We need the cylindrical wall of a small upright air tank that feeds an air gun. The tank holds about 2 litres at up to 7 bar and is emptied at every shot. Its overall height is 287 mm, of which the two ends, welded on, take 24 mm each; they are flat, 2 mm thick, with the rim rounded to 20 mm inside. A mounting plate stands 59 mm behind the tank's axis and must not be touched. Two round bosses, 19.8 mm in diameter, are welded into the front, 17 and 84 mm above the wall's lower edge, for a gauge and the filling line. The air can be damp, and the tank is in plain view. 20 a year.

The ends leave 287 - 48 = 239 mm for the wall. A 101.6 x 2 mm tube of that length holds 1.79 litres, and the ends add about 0.28. It also clears the mounting plate by 8 mm.

At 7 bar the hoop stress is 0.7 x 97.6 / (2 x 2) = 17 MPa. Even tripled at the edge of a boss hole it stays near 50 MPa, against a yield of about 200. So hoop stress does not set the 2 mm. The flat ends load the wall harder: they bulge and bend it at the seams. A flat 2 mm disc held rigidly at a sharp rim would see 0.75 x 0.7 x 48.8² / 2² = 313 MPa there, which is above yield. The rounded rim lowers this, but by how much is not worked out. So the wall must not be made thinner, which would also make it harder to weld to the ends and bosses without burning through. Before use, each welded tank must be filled with water and held at 10 bar, and show no leak and no lasting bulge. That does not show how long the seams last: every shot unloads them and every filling bends them again, which can crack them in time. So before the first tank is used, a sample must be filled with water and pulsed between 0 and 7 bar, for several times the number of shots a tank is to serve, and show no crack.

The tube is 304 stainless: it welds well, does not rust from damp air inside, and needs no paint. It is sawn square and gets two 20 mm holes in line, which give the bosses 0.1 mm of play all round. It is polished after welding, when the seams can be dressed too.

The part in build123d (millimetres):

```python
"""Tank shell."""

from typing import NamedTuple
from build123d import *

Y = Vector(0, 1, 0)
Z = Vector(0, 0, 1)
CUT = Mode.SUBTRACT
TANK_D = 101.6
TANK_WALL = 2
TANK_Z = 1319
TANK_TOP = 1606
HEAD_H = 24
SHELL_L = TANK_TOP - TANK_Z - 2 * HEAD_H
BOSS_D = 20
GAUGE_Z = 1360
FILL_Z = 1427


class Bore(NamedTuple):
    """A hole from its mouth along a direction: tapped if it has a pitch, with a counterbore (d, depth) or a countersink (d)."""

    at: Vector
    along: Vector
    d: float
    depth: float
    blind: bool = False
    pitch: float = 0
    head: tuple = ()
    sink: float = 0
    fit: bool = False

    @property
    def core(self):
        return round(self.d - self.pitch + 0.01, 1)

    @property
    def drilled(self):
        return self.depth + 3 * self.pitch * self.blind


def plain(d, at, along, depth, **more):
    return Bore(Vector(at), along, d, depth, **more)


def facing(at, z, x=None):
    return Plane(Vector(at), x_dir=x, z_dir=z).location


def boss(d, start, end, along=Z, at=(0, 0, 0), mode=Mode.ADD):
    with Locations(facing(Vector(at) + along * (start + end) / 2, along)):
        Cylinder(d / 2, abs(end - start), mode=mode)


def drill(holes):
    down = dict(align=(Align.CENTER, Align.CENTER, Align.MIN), mode=CUT)
    for kind in dict.fromkeys(h[2:] for h in holes):
        alike = [h for h in holes if h[2:] == kind]
        h = alike[0]
        with Locations(*[facing(h.at, h.along) for h in alike]):
            Cylinder(h.d / 2, h.depth, **down)
            if h.drilled > h.depth:
                Cylinder(h.core / 2, h.drilled, **down)
            if h.head:
                Cylinder(h.head[0] / 2, h.head[1], **down)
            if h.sink:
                Cone(h.sink / 2, h.d / 2, (h.sink - h.d) / 2, **down)


SHELL_Z = TANK_Z + HEAD_H
TANK_SHELL_HOLES = [plain(BOSS_D, (0, -TANK_D / 2, z - SHELL_Z), Y, 5) for z in (GAUGE_Z, FILL_Z)]

with BuildPart() as part:
    boss(TANK_D, 0, SHELL_L)
    boss(TANK_D - 2 * TANK_WALL, 0, SHELL_L, mode=CUT)
    drill(TANK_SHELL_HOLES)

result = part.part
```
